- Purpose: insulates a small column oven that is heated and cooled from below. It lifts off by hand.
- Datum: the oven's base plane, at the centre of its block; y to the rear.
- Block: 60 wide, 160 long, top at z 22.7. A sensor and its lead leave its front face and need 15 mm.
- Column carrier: 36 wide, in the block's middle, drawn out to the front with a grip that is 36.8 wide and reaches z 29.5. The grip fills the mouth when shut. On the carrier lies a lid, also 36 wide, whose thumb screws reach z 28.5.
- At the rear, the column's fitting and a capillary loop reach y 118.
- Room: a hot guard stands at x 44; a sheet wall at y 165. Free above.
- Temperature: up to 125 °C before a thermal fuse opens.
- 150 a year.

It must fit round a stepped shape, open at the front, and come off without tools. So it is one foam block with a pocket milled from below, in a grade for 150 °C. At this volume a foaming mould doesn't pay.

Outside it is 82 x 256 x 40. The pocket has two levels. The wide one clears the block by 0.5 a side and runs 18 mm past its front for the sensor lead. The narrow one is a tunnel 37.6 wide and 30 high. It lets carrier and grip slide out with at least 0.4 a side, and continues to y 119 behind the block, past the capillary loop.

Walls are 10.5 at the block's sides, 10 above the tunnel and 9 at the rear. Over some 0.048 m² that loses about 0.2 W/K. The pocket's corners have a radius of 7, so a stout cutter reaches full depth; the block's rear corners press 0.6 mm into them, which the foam takes up.

The part in build123d (millimetres):

```python
"""Oven jacket."""

from build123d import *

X, Y, Z = Vector(1, 0, 0), Vector(0, 1, 0), Vector(0, 0, 1)
CUT = Mode.SUBTRACT


def both(half, middle=0):
    return (middle - half, middle + half)


def within(frames, places):
    frames, places = [v if isinstance(v, list) else [v] for v in (frames, places)]
    return [frame * place for frame in frames for place in places]


def lifted(places, height):
    return within(places, Pos(0, 0, height))


HERE = [Pos()]
OVEN_SIZE = (60, 160, 19)
PELTIER_T = 4
OVEN_TOP, OVEN_GAP = PELTIER_T + OVEN_SIZE[2], 0.3  # the carrier's lid stands so far above carrier and block, and so squeezes the column
COLUMN_CARRIER_W = 36
GRIP_Z = (2, 29.5)
JACKET_SIZE, JACKET_WALL = (82, 256, 40), 9


def outline(plane, points):
    """A polygon; a third number rounds that corner."""
    with BuildSketch(plane) as sketch:
        Polygon(*[p[:2] for p in points], align=None)
        for u, v, radius in [p for p in points if len(p) > 2]:
            fillet(sketch.vertices().sort_by_distance((u, v, 0))[0], radius)
    return sketch.sketch


def rounded(us, vs, radius):
    return [(u, v, radius)[:3 if radius else 2] for u, v in [(us[0], vs[0]), (us[1], vs[0]), (us[1], vs[1]), (us[0], vs[1])]]


def prism(axis, span, points, mode=Mode.ADD):
    """An outline on the two other axes, drawn out along this one."""
    way = {"x": X, "y": Y, "z": Z}[axis]
    plane = Plane(way * min(span), x_dir=Y if axis == "x" else X, z_dir=-Y if axis == "y" else way)
    extrude(outline(plane, points), abs(span[1] - span[0]), dir=way, mode=mode)


def pad(places, size, radius, span, mode=Mode.ADD):
    """Rounded rectangles, slots or discs, between two heights over each place."""
    w, h = size
    with BuildSketch() as shape:
        if 2 * radius < min(size):
            RectangleRounded(w, h, radius)
        elif w == h:
            Circle(w / 2)
        else:
            SlotOverall(max(size), min(size), rotation=90 * (h > w))
    extrude([place * shape.face() for place in lifted(places, min(span))], abs(span[1] - span[0]), mode=mode)


w, length, h = JACKET_SIZE
with BuildPart() as part:
    pad(HERE, (w, length), 8, (0, h))
    prism("z", (0, OVEN_TOP - OVEN_GAP), rounded(both(OVEN_SIZE[0] / 2 + 0.5), (-OVEN_SIZE[1] / 2 - 18, OVEN_SIZE[1] / 2 + 3), 7), CUT)
    prism("z", (0, GRIP_Z[1] + 0.5), rounded(both(COLUMN_CARRIER_W / 2 + 0.8), (-length, length / 2 - JACKET_WALL), 7), CUT)  # the carrier's tunnel

result = part.part
```
